- Carries a small mouse platform beside a laptop stand's top. It must hook on and lift off without tools, at either side.
- Datum: the top's side edge, on its underside; y outward, z upward, x along the edge.
- The top is 2.5 mm thick. It has a slot 40 mm long (x) and 8 mm wide, centred at y = -25.5. A folded leg link lies under the edge as far in as y = -13.
- The platform sits on this part at z = 4.5. Four bosses for 2.9 mm screws are at x = ±11.5, y = 26 and 106; the platform's bed ends at y = 115.
- Load: 50 N down at y = 80, or 20 N anywhere out to y = 154.
- A knock from below must not break anything.
- Indoor use, handled often. 100,000 a year.

A strip that rests on the edge and hooks under the sheet needs no moving parts. Load presses the strip on the edge and its toe up against the underside; a knock from below only swings it up.

The worst bending is at the edge: 50 N × 80 mm = 4,000 N·mm. A strip of 38 × 2 mm has 25.3 mm³, so 158 MPa, against 355 MPa for S355 steel. The toe ends 51.6 mm inside the edge and pushes up with 4,000 / 51.6 = 78 N.

The strip steps down through the slot at 50°, well clear of the folded link. The toe is 24 mm long and rises by 1°, so its end touches first and takes up the slack. The slot leaves 1 mm at each side.

It is stamped in a progressive die, tumbled and powder coated. Bends have a 3 mm inner radius, 1.5 times the thickness. Corners are rounded to 3 mm for the hands. Four 3.2 mm holes take the screws.

CAD program (FreeCAD, mm):

```python
"""Platform bracket. Hooked through the slot from above and swung down: the strip lies on the tray's edge, and the toe bears up under the tray."""

import math
import FreeCAD as App
import Part
from FreeCAD import Vector

TRAY_T = 2.5
SLOT_IN = 25.5
PAD_GAP = 6
STRIP_W, STRIP_T, STRIP_R = 38, 2, 3
STRIP_OUT, JOGGLE, JOGGLE_R, TOE_L, TOE_RISE = 114, 50, 3, 24, 1  # the strip steps down through the slot, and its toe rises to the tray
PAD_RIB_PITCH = 20
PAD_NODE = PAD_RIB_PITCH / math.sin(math.radians(60))
PAD_SCREW_HOLE = 3.2
PAD_SCREWS = [(side * PAD_NODE / 2, PAD_GAP + row * PAD_RIB_PITCH) for side in (-1, 1) for row in (1, 5)]
PAD_SEAT = TRAY_T + STRIP_T
STEP = PAD_SEAT + TOE_L * math.sin(math.radians(TOE_RISE))
RAMP_TOP = Vector(0, STEP / 2 / math.tan(math.radians(JOGGLE)) - SLOT_IN, TRAY_T + STRIP_T / 2)  # corners of the strip's middle plane
RAMP_FOOT = Vector(0, -2 * SLOT_IN - RAMP_TOP.y, RAMP_TOP.z - STEP)


def half_thickness(lean, bend=0):
    """From the middle plane to the upper face, leaning back from vertical; longer at the mitre of a bend."""
    length = STRIP_T / 2 / math.cos(math.radians(bend / 2))
    return Vector(0, -length * math.sin(math.radians(lean)), length * math.cos(math.radians(lean)))


toe = math.radians(TOE_RISE)
middle = [
    Vector(0, STRIP_OUT, RAMP_TOP.z),
    RAMP_TOP,
    RAMP_FOOT,
    RAMP_FOOT + Vector(0, -TOE_L * math.cos(toe), TOE_L * math.sin(toe)),
]
halves = [
    half_thickness(0),
    half_thickness(JOGGLE / 2, JOGGLE),
    half_thickness((JOGGLE - TOE_RISE) / 2, JOGGLE + TOE_RISE),
    half_thickness(-TOE_RISE),
]
upper = [p + h for p, h in zip(middle, halves)]
lower = [p - h for p, h in zip(middle, halves)]


def edges_at(shape, *points):
    """The edges that have their middles at the points."""
    return [e for e in shape.Edges if any((e.CenterOfMass - p).Length < 1e-3 for p in points)]


half_width = Vector(STRIP_W / 2, 0, 0)
outline = [p - half_width for p in upper + lower[::-1]]
bracket = Part.Face(Part.makePolygon(outline + outline[:1])).extrude(half_width * 2)
bracket = bracket.makeFillet(JOGGLE_R, edges_at(bracket, lower[1], upper[2]))
bracket = bracket.makeFillet(JOGGLE_R + STRIP_T, edges_at(bracket, upper[1], lower[2]))

corners = [end + half_width * side for end in (middle[0], middle[-1]) for side in (-1, 1)]
bracket = bracket.makeFillet(STRIP_R, edges_at(bracket, *corners))

for x, y in PAD_SCREWS:
    bracket = bracket.cut(Part.makeCylinder(PAD_SCREW_HOLE / 2, STRIP_T, Vector(x, y, TRAY_T)))

result = bracket
Part.show(result)
```
